A drone's folding propeller is built and balanced on this plate before it goes on the motor. The motor offers a flat seat 30 mm across, which stands only 1 mm above its 68 mm body, an 8 mm shaft end that stands 4 mm proud to centre the propeller, and four M3 threads on an 18 mm circle. Two blades pivot 27 mm from the shaft on opposite sides; each turns on a steel sleeve between 18 mm washers, clamped by an M5 screw that comes down through a thinner plate above. At full speed each blade pulls outward with 2.2 kN, 3.5 mm above this plate, and the motor gives up to 2.5 N m. Any offset of the holes shakes the aircraft. The need is 1,200 a year.

The M5 pivot screws need thread here, since a nut underneath would foul the motor, so the plate is 6 mm thick and in 7075-T6. Even if it took a blade's whole pull alone, the section beside a pivot hole, (18 − 5) × 6 = 78 mm², would see 28 MPa of tension. The pull acts 3.5 + 3 = 6.5 mm above the plate's middle, so bending would add 2,200 × 6.5 / (13 × 6² / 6) = 183 MPa. Together that is 211 MPa, less than half of the alloy's yield strength of about 500 MPa.

A laser cuts the outline, which only has to look after strength: 18 mm wide at the pivots, like the washers, and 30 mm round the shaft, like the motor's seat, with 6 mm fillets between them. Balance depends on the holes, so one jig drills them all. These are the 8.1 pilot for the shaft, four 3.4 holes on the 18 mm circle, and the two M5 threads at 27 mm.

Torque is a small matter: 2.5 / (4 × 0.009) = 69 N on each M3 screw.

The part in CadQuery (millimetres):

```python
"""Lower hub plate."""

import math
import cadquery as cq

CLEAR = {3: 3.4, 4: 4.5, 5: 5.5}  # clearance holes
SEAT_CIRCLE = 18
SHAFT_D = 8
PIVOT_R = 27
HUB_W = 18
HUB_EYE = 30
LOWER_HUB_T = 6
PILOT_D = SHAFT_D + 0.1


def polar(r, angle, side=0):
    c, s = math.cos(math.radians(angle)), math.sin(math.radians(angle))
    return (r * c - side * s, r * s + side * c)


SEAT_SCREWS = [polar(SEAT_CIRCLE / 2, a) for a in range(45, 360, 90)]


def hub_blank(thickness):
    eye = cq.Workplane("XY").circle(HUB_EYE / 2).extrude(thickness)
    return (
        cq.Workplane("XY")
        .slot2D(2 * PIVOT_R + HUB_W, HUB_W)
        .extrude(thickness)
        .union(eye)
        .edges("|Z")
        .filter(lambda e: abs(e.Center().x) < HUB_EYE / 2)
        .fillet(6)
    )


plate = (
    hub_blank(LOWER_HUB_T)
    .faces(">Z")
    .workplane(origin=(0, 0, 0))
    .hole(PILOT_D)
    .faces(">Z")
    .workplane(origin=(0, 0, 0))
    .pushPoints(SEAT_SCREWS)
    .hole(CLEAR[3])
    .faces(">Z")
    .workplane(origin=(0, 0, 0))
    .pushPoints([(-PIVOT_R, 0), (PIVOT_R, 0)])
    .hole(5)  # M5
)

result = plate
```
